- Cross wall of a driverless stacker's chassis, between the drive compartment and the battery bay. 60 a year.
- Datum: truck's centre line and floor; y across, z up.
- Side plates: inner faces at y = ±392. Deck support plate: underside at z = 832.
- Also welded to its rear: floor plate, z = 170 to 178; two drive webs, 8 thick, at y = ±230, from there up to z = 387; two deck ribs, 8 thick, at y = ±110, z = 760 to 832. To its front: battery floor, z = 138 to 146.
- Two legs, 120 x 60 box, butt against its front at y = ±192.5, z = 19 to 79. Laden, each pushes down on it with up to 25 kN.
- Battery (250 kg) stands on four rollers; their M8 axle screws pass at y = ±95 and ±295, z = 130.
- Electrical panel on the rear: four M6 at y = -373 and 223, z = 437 and 738. Its own screws end inside its thickness of 6 mm, and its wiring stays on the drive side.
- Battery socket on the front: M6 at y = ±103, z = 794; its cables pass at y = 170.
- Two small units on the rear: M4 at y = -110, z = 258 and 342; y = 120, z = 243 and 337.
- Hoses and harness pass at z = 112, y = ±60 and ±355.

The wall has to hold up two leg ends and still let everything electrical through, so it is one full-width plate, 784 x 813, that welds to the side plates and the deck support along its edges. Laser-cut 6 mm S235 is enough: 25 kN from a leg hangs in 120 x 6 mm of plate above it, 35 MPa, and below the panel's window that strip has no hole but one M6 thread.

Behind the electrical panel a window of 510 x 245 with 30 mm corners saves 5.8 kg, and the panel closes it. No screw tip needs it, since they all end inside the panel; longer screws would hit the wall above and below the window. It leaves a rim that holds the panel's four M6 threads.

The hose and harness ways are 36 mm and the battery cables' way 50 mm, each sized for a grommet, since a bare 6 mm edge would cut a cable. The axle screws get 9 mm clearance holes. Holes are drilled in a jig, and the cut edges are brushed to 0.3 before coating because hands meet them.

Two welds have to keep off the holes. The socket's M6 threads reach out to y = ±106, just where the deck ribs begin, and a fillet along the whole of a rib's inner side would run into them. So each rib's inner weld stops 10 mm above and below the thread, which leaves 25 and 21 mm of it; the outer weld runs the rib's full 72 mm. The socket's designer is asked for M6 x 10 screws: through the socket's 5 mm foot they end 1 mm inside the wall, where M6 x 12 would stand 1 mm out of it and catch on a rib that is welded slightly inward. The 15 mm roller axles lie 0.5 mm under the battery floor, which leaves no room for a fillet there, so the floor is welded to the wall from above only. That is enough, since the battery stands on the rollers and not on the floor.

CAD program (CadQuery, mm):

```python
"""Bulkhead."""

import cadquery as cq

SIDES = (-1, 1)
CLEAR = {3: 3.4, 4: 4.5, 5: 5.5, 6: 6.6, 8: 9, 10: 11, 12: 13.5, 14: 15.5}  # ISO 273, medium
EDGE_BREAK = 0.3  # on cut edges that a hand meets; what is too large for the tumbler is brushed


def grid(u, v, du, dv):
    return [(u + a * du / 2, v + b * dv / 2) for a in SIDES for b in SIDES]


HALF, SIDE_T = 400, 8  # half width, side plates
INSIDE = HALF - SIDE_T
DECK_Z = 840
BAY_Z = 150
BULKHEAD_T = 6
HEAD_T = 8
BAY_ROLLER_D = 40
BAY_ROLLER_Y = (-295, -95, 95, 295)
BAY_ROLLER_AXES = [(y, BAY_Z - BAY_ROLLER_D / 2) for y in BAY_ROLLER_Y]  # close under the battery floor, which is welded from above only
HEAD_Z = DECK_Z - HEAD_T
HOSE_Y, HOSE_Z, DUCT_Y, DUCT_D = 355, 112, 60, 36  # ways for hoses and harness under the battery
BATTERY_WAY, BATTERY_WAY_D = (170, 794), 50
PLUG_L = 190
PLUG_SCREWS = [(s * (PLUG_L / 2 + 8), BATTERY_WAY[1]) for s in SIDES]  # the deck ribs' inner welds stop 10 above and below these threads
LEG_Z = 19
E_PANEL = (-385, 235, 425, 750)
E_PANEL_SCREWS = grid(-75, 587.5, 596, 301)
CONVERTER, CHARGE_CONTACTOR = (-110, 300, 160, 70, 45), (120, 290, 60, 80, 70)  # on the bulkhead, below the panel
LOW_UNIT_SCREWS = [(y, z + s * (h / 2 + 7)) for y, z, w, h, d in (CONVERTER, CHARGE_CONTACTOR) for s in SIDES]


def under_bay_ways():
    return [(s * y, HOSE_Z) for s in SIDES for y in (HOSE_Y, DUCT_Y)]


edge = EDGE_BREAK

y0, y1 = E_PANEL[0] + 60, E_PANEL[1] - 50
z0, z1 = E_PANEL[2] + 40, E_PANEL[3] - 40
window = (
    cq.Workplane("YZ")
    .moveTo((y0 + y1) / 2, (z0 + z1) / 2)
    .rect(y1 - y0, z1 - z0)
    .extrude(BULKHEAD_T)
    .edges("|X")
    .fillet(30)
)

plate = (
    cq.Workplane("YZ")
    .moveTo(0, (LEG_Z + HEAD_Z) / 2)
    .rect(2 * INSIDE, HEAD_Z - LEG_Z)
    .extrude(BULKHEAD_T)
    .cut(window)
    .faces("|X")
    .edges()
    .chamfer(edge)
)

plate = (
    plate
    .pushPoints(under_bay_ways()).circle(DUCT_D / 2).cutBlind(BULKHEAD_T)
    .pushPoints([BATTERY_WAY]).circle(BATTERY_WAY_D / 2).cutBlind(BULKHEAD_T)
    .pushPoints(BAY_ROLLER_AXES).circle(CLEAR[8] / 2).cutBlind(BULKHEAD_T)
    .pushPoints(E_PANEL_SCREWS + PLUG_SCREWS).circle(6 / 2).cutBlind(BULKHEAD_T)
    .pushPoints(LOW_UNIT_SCREWS).circle(4 / 2).cutBlind(BULKHEAD_T)
)

result = plate
```
